Two of these, one on each side of a handle's arm, form its hinge faces and its end stops. That makes 300 a year.

Origin at the pivot; the arm runs from it toward the grips and is a 50 mm high aluminium tube. The part is welded to the arm's side and to a 20 mm sleeve through the pivot. A friction lining of 60 mm diameter with a 20 mm bore is glued to its outer face and needs support over at least 95% of its area. On each side a fixed steel bush, 20 mm in diameter, stands 42 mm from the pivot and comes to within 1 mm of the arm's side. The arm must swing exactly 83 degrees between stops. At its lowest, the bush lies on the arm's centreline, behind the pivot; as the arm rises, the bush moves toward the arm's top. A hand can push 250 N at 994 mm against a stop. The lifting frame is 73 mm behind the pivot.

The stop load settles the shape: 250 x 994 / 42 = 5.9 kN, or 3.0 kN per plate. I use 6 mm 6061-T6, which welds to the arm.

Behind the pivot its rim has a 46 mm radius, with a curved gap for the bush. The gap is 20.8 mm wide and ends in round flanks, so the bush beds on a surface and not on a corner. The flanks' radius is 0.4 mm larger than the bush's, so 3.0 kN presses on a strip only some 3.7 mm high and 5 mm deep. That gives about 160 MPa on average and 206 MPa at its middle. The welds' heat can soften the flanks to a yield strength of some 115 MPa, so they may bed in by a few hundredths of a millimetre, until the strip is some 5.2 mm high and the average is down to those 115 MPa. The flank is about 13 mm high, which leaves room for that. Laser cutting places both flanks in one pass, so the 83 degrees need no adjustment.

The gap's inner edge is at 31.6 mm radius, just outside the lining's 30 mm. The straight lower edge leaves 2% of the lining overhanging. Toward the grips a tongue runs to 55 mm. It is 38 mm high at its end, which leaves 6 mm of the arm's side above and below for the weld there. It widens toward the pivot and passes the arm's top edge after about 9 mm and its bottom edge after about 39 mm; from there the weld runs along the arm's edge. The sleeve hole is 20.3 mm.

CAD program (CadQuery, mm):

```python
"""Side plate. The stop bush runs between its two lobes and beds in their round flanks."""

from math import cos, degrees, radians, sin
import cadquery as cq

ARM_DROOP, ARM_HIGHEST = 23, 60  # below level on its rest, and above level
ARM_SWING = ARM_DROOP + ARM_HIGHEST
STOP_RADIUS = 42
STOP_D = 20
STOP_SLOT = 20.8
SIDE_T, SIDE_R, SIDE_TONGUE, SIDE_TONGUE_H, LOBE = 6, 46, 55, 38, 45
SLEEVE_D = 20


def polar(radius, angle):
    return radius * cos(radians(angle)), radius * sin(radians(angle))


def stop_slot(radius, width, pin, start, swing):
    """A curved slot whose round ends stop a pin after exactly its swing."""
    short = degrees((width - pin) / 2 / radius)
    first, middle, last = start + short, start + swing / 2, start + swing - short
    inner, outer = radius - width / 2, radius + width / 2
    return (
        cq.Workplane("XY")
        .moveTo(*polar(outer, first))
        .threePointArc(polar(outer, middle), polar(outer, last))
        .tangentArcPoint(polar(inner, last), relative=False)
        .threePointArc(polar(inner, middle), polar(inner, first))
        .tangentArcPoint(polar(outer, first), relative=False)
        .close()
    )


tongue = SIDE_TONGUE_H / 2
result = (
    cq.Workplane("XY")
    .moveTo(*polar(SIDE_R, -LOBE))
    .threePointArc(polar(SIDE_R, ARM_SWING / 2), polar(SIDE_R, ARM_SWING + LOBE))
    .lineTo(-SIDE_TONGUE, tongue)
    .lineTo(-SIDE_TONGUE, -tongue)
    .close()
    .moveTo(0, 0)
    .circle((SLEEVE_D + 0.3) / 2)
    .extrude(SIDE_T)
    .edges("|Z")
    .edges("<X")
    .fillet(5)
    .cut(stop_slot(STOP_RADIUS, STOP_SLOT, STOP_D, 0, ARM_SWING).extrude(SIDE_T))
)
```
